The air filter on a solvent bottle's cap is a throwaway unit, and this is its lower half. It carries a bought filter membrane, 25 mm across and 0.16 thick on a PP backing, and passes 300 mL/min of air down into a valve with a standard female Luer lock (ISO 80369-7).

From the seam with the upper half, that half reaches down 1.68 mm. There it presses on the membrane's rim with a ridge 23 to 24 mm across, which should bite 0.04 mm. Its body is a spigot, joined for good by an ultrasonic shear weld. It is 25.8 mm across for the first 0.9 mm below the seam, of which 0.2 a side is stock to melt, and narrows to 25.4 at 1.1 mm down and 24.8 at its end, 1.43 mm down. No air may pass round the membrane, and suction must not make it sag onto the outlet. The filter is locked by hand at 100 N mm. There is a radius of 17 mm to work in. The shop can't mould a thread with a pitch above 0.3 of its diameter. Plan for 5,000 a year.

The membrane's backing is PP, so a PP base lets its rim be heat-sealed straight on, and no air gets round it. The recess is 25.4 across and 1.8 deep, which puts the membrane's top 0.04 above the ridge. A 1.2 wide land takes the seal and leaves 23 mm open, or 4.15 cm².

Five ring ribs, level with the land, carry the membrane over gaps of 1.3 to 1.4 mm, and 3.8 mm at the middle. Four channels, 1.5 wide and 0.4 deep, cross them to the 2.2 outlet.

Below is a male Luer cone in a two-start collar. At 8 mm across the limit gives a pitch of 2.4 against the standard 2.5, and standard lugs still run. The part is injection moulded: the cavity forms the seat and ribs, and a sleeve unscrews from the Luer collar while four small ribs on the outlet resist its turning. At 27.2 across, a wall of 0.8 to 0.9 is left round the recess for the weld.

CAD program (CadQuery, mm):

```python
"""Filter base."""

from math import radians, tan
import cadquery as cq

DRAFT = 0.6
SLOPE = tan(radians(DRAFT))
LUER_TAPER = 0.06
LUER_TIP = 3.95
LUER_L = 7.8
LUER_PROUD = 2.15
LOCK_D = 8
LUER_BORE = 2.2
LOCK_DEPTH = LUER_L - LUER_PROUD
FILTER_D = 27.2
BASE_T = 2.9
FILTER_DRAFT = 4
PAD_D = 18.4
PAD_H = 0.3
OUTLET_D = 9.6
OUTLET_RIBS, OUTLET_RIB_W, OUTLET_RIB_H = 4, 0.7, 0.2
RECESS_D, RECESS_DEPTH, OPEN_D = 25.4, 1.8, 23  # seat for a 25 mm filter disc
SUPPORTS, SUPPORT_PITCH, SUPPORT_W, SUPPORT_H, CHANNEL_W = 5, 1.9, 0.6, 0.4, 1.5
OUTLET_ROOT = BASE_T + PAD_H


def grip_rib(crest_r, width, height, z, length, draft):
    """One rounded rib on +x that leans in with the wall's draft."""
    rib = cq.Workplane("XY", origin=(0, 0, z))
    for rise in (0, length):
        lean = rise * tan(radians(draft))
        crest, half = crest_r - lean, width / 2 - lean / 3
        root, foot = crest - 1.5 * height, half + 0.85 * height
        rib = (
            rib.workplane(offset=rise)
            .polyline([(root, -foot), (crest, -half), (crest, half), (root, foot)])
            .close()
        )
    return rib.loft(ruled=True).faces(">X").edges("not <Z").fillet(0.7 * height)


def male_luer(root, way):
    """Corners of a male Luer lock, from the collar's mouth round to the bore; way is +1 up or -1 down."""
    tip = root + way * LUER_L
    return [(LOCK_D / 2, root + way * LOCK_DEPTH), (LOCK_D / 2, root), ((LUER_TIP + LUER_TAPER * LUER_L) / 2, root),
            (LUER_TIP / 2, tip), (LUER_BORE / 2 + LUER_L * SLOPE, tip), (LUER_BORE / 2, root)]


floor, under = -RECESS_DEPTH - SUPPORT_H, -BASE_T
edge = (FILTER_D / 2 - BASE_T * tan(radians(FILTER_DRAFT)), under)
rib = grip_rib(
    OUTLET_D / 2 + OUTLET_RIB_H, OUTLET_RIB_W, OUTLET_RIB_H, OUTLET_ROOT, LOCK_DEPTH, DRAFT
).rotate((0, 0, 0), (1, 0, 0), 180)

base = (
    cq.Workplane("XZ")
    .polyline([(LUER_BORE / 2, floor), (OPEN_D / 2, floor), (OPEN_D / 2, -RECESS_DEPTH), (RECESS_D / 2, -RECESS_DEPTH),
               (RECESS_D / 2, 0), (FILTER_D / 2, 0), edge, (PAD_D / 2, under), (PAD_D / 2 - PAD_H, -OUTLET_ROOT),
               (OUTLET_D / 2, -OUTLET_ROOT), (OUTLET_D / 2 - LOCK_DEPTH * SLOPE, -OUTLET_ROOT - LOCK_DEPTH),
               *male_luer(-OUTLET_ROOT, -1)])
    .close()
    .revolve(360, (0, 0), (0, 1))
    .edges("%CIRCLE")
    .edges(cq.selectors.RadiusNthSelector(-2))  # lower rim of the filter
    .fillet(0.5)
)
for i in range(OUTLET_RIBS):
    base = base.union(rib.rotate((0, 0, 0), (0, 0, 1), i * 360 / OUTLET_RIBS))

# ring ribs under the membrane, crossed by four channels
supports = cq.Workplane("XY", origin=(0, 0, floor))
for ring in range(SUPPORTS, 0, -1):
    supports = (
        supports.moveTo(0, 0)
        .circle(ring * SUPPORT_PITCH + SUPPORT_W)
        .circle(ring * SUPPORT_PITCH)
        .extrude(SUPPORT_H)
    )
channel = cq.Workplane("XY", origin=(0, 0, floor)).rect(OPEN_D, CHANNEL_W).extrude(SUPPORT_H)
for angle in (0, 90):
    supports = supports.cut(channel.rotate((0, 0, 0), (0, 0, 1), angle))

result = base.union(supports)
```
